- Carries one drive wheel of a mobile robot and takes its torque from a coupling.
- Datum: inner face of the inner bearing; distances run outward to the wheel.
- Two ball bearings, 20 × 42 × 12 mm, at 0 to 12 and 19 to 31 mm, with a spacer between. The axle must locate them both ways.
- Coupling hub at −15 to −4 mm: 14 mm bore, 5 mm keyway.
- Wheel hub at 38 to 59 mm: 20 H7 bore, 6 mm keyway. A washer and M6 screw clamp it from outside.
- The housing's circlip around the axle, just outside the outer bearing, leaves a 32 mm opening.
- Loads: 189 N at the tread's middle, 39 mm out, with 113 N sideways at the tread's 75 mm radius; 14 N m peak torque.
- 400 a year.

Torque sizes the thin end: 14 N m in a 14 mm stub is 16T/πd³ = 26 MPa before the keyway's notch. The key pushes with 14 / 0.007 = 2,000 N on about 5 × 2.5 mm of keyway flank, or 160 MPa. C45 bears that without hardening. Bending at the outer bearing is 189 N × 14 mm + 113 N × 75 mm = 11 N m, only about 14 MPa at 20 mm diameter.

The axle is turned. A 26 mm collar from 31 to 38 mm stops the outer bearing on one side and the wheel hub on the other, and it passes through the housing's circlip. A 19 mm groove, 1.3 mm wide, takes a circlip against the inner bearing. The journal is ground to k6, so the inner rings do not creep, while stub and wheel seat are 0.03 mm under size to slide on.

Both keyways are milled in one set-up. The wheel end stops 0.5 mm short of the hub's face, so the washer clamps the hub and not the axle.

The part in OpenSCAD (millimetres):

```openscad
// Axle, along z with the wheel end up. The datum, the inner face of the inner bearing, is at z = 169.

$fn = 96;
eps = 0.01;

PITCH = 1;  // M6
BEARING_D = 20;
BEARING_X = 169;
STUB_D = 14;
STUB_X = 153;
JOURNAL_X = 165;
COLLAR_X = 200;
COLLAR_D = 26;
HUB_X = 207;
AXLE_END = 227.5;

// DIN 6885 A: middle, floor above the axis, width, length
AXLE_KEY = [159.5, 4, 5, 10];
WHEEL_KEY = [217, 6.5, 6, 16];
KEY_PLAY = 0.2;

SHAFT_GROOVE = [19, 1.3];  // diameter, width
STUB_FIT = STUB_D - 0.03;
JOURNAL_FIT = BEARING_D + 0.01;  // the journal is k6
HUB_FIT = BEARING_D - 0.03;

AXLE_INNER = [
    [STUB_D - 1, STUB_X], [STUB_FIT, STUB_X + 0.5], [STUB_FIT, JOURNAL_X],
    [BEARING_D - 1, JOURNAL_X], [JOURNAL_FIT, JOURNAL_X + 0.8],
    [JOURNAL_FIT, COLLAR_X], [COLLAR_D, COLLAR_X], [COLLAR_D, HUB_X]
];
AXLE_OUTER = [[HUB_FIT, HUB_X], [HUB_FIT, AXLE_END - 0.5], [BEARING_D - 1, AXLE_END]];
AXLE_KEYWAYS = [AXLE_KEY, WHEEL_KEY];

// Revolves an outline of [diameter, z] about z.
module turned(profile) {
    rotate_extrude()
        polygon([for (p = profile) [p[0] / 2, p[1]]]);
}

// A blind tapped hole, going down from z = 0. It is drilled five pitches past its thread.
module tapped_hole(d, pitch, depth) {
    drill = d - pitch;
    drill_depth = depth + 5 * pitch;
    turned([
        [0, eps], [d, eps], [d, -depth], [drill, -depth],
        [drill, -drill_depth], [0, -drill_depth - 0.3 * drill]
    ]);
}

module keyway(middle, floor_x, width, length) {
    travel = length + KEY_PLAY - width;
    translate([floor_x, 0, middle])
        rotate([0, 90, 0])
            linear_extrude(width)
                hull()
                    for (side = [-1, 1])
                        translate([side * travel / 2, 0])
                            circle(d = width);
}

module shaft_groove() {
    d = SHAFT_GROOVE[0];
    w = SHAFT_GROOVE[1];
    turned([
        [d, BEARING_X - w], [COLLAR_D, BEARING_X - w],
        [COLLAR_D, BEARING_X], [d, BEARING_X]
    ]);
}

module axle() {
    difference() {
        turned(concat([[0, STUB_X]], AXLE_INNER, AXLE_OUTER, [[0, AXLE_END]]));
        shaft_groove();
        for (k = AXLE_KEYWAYS)
            keyway(k[0], k[1], k[2], k[3]);
        translate([0, 0, AXLE_END])
            tapped_hole(6, PITCH, 12);
    }
}

axle();
```
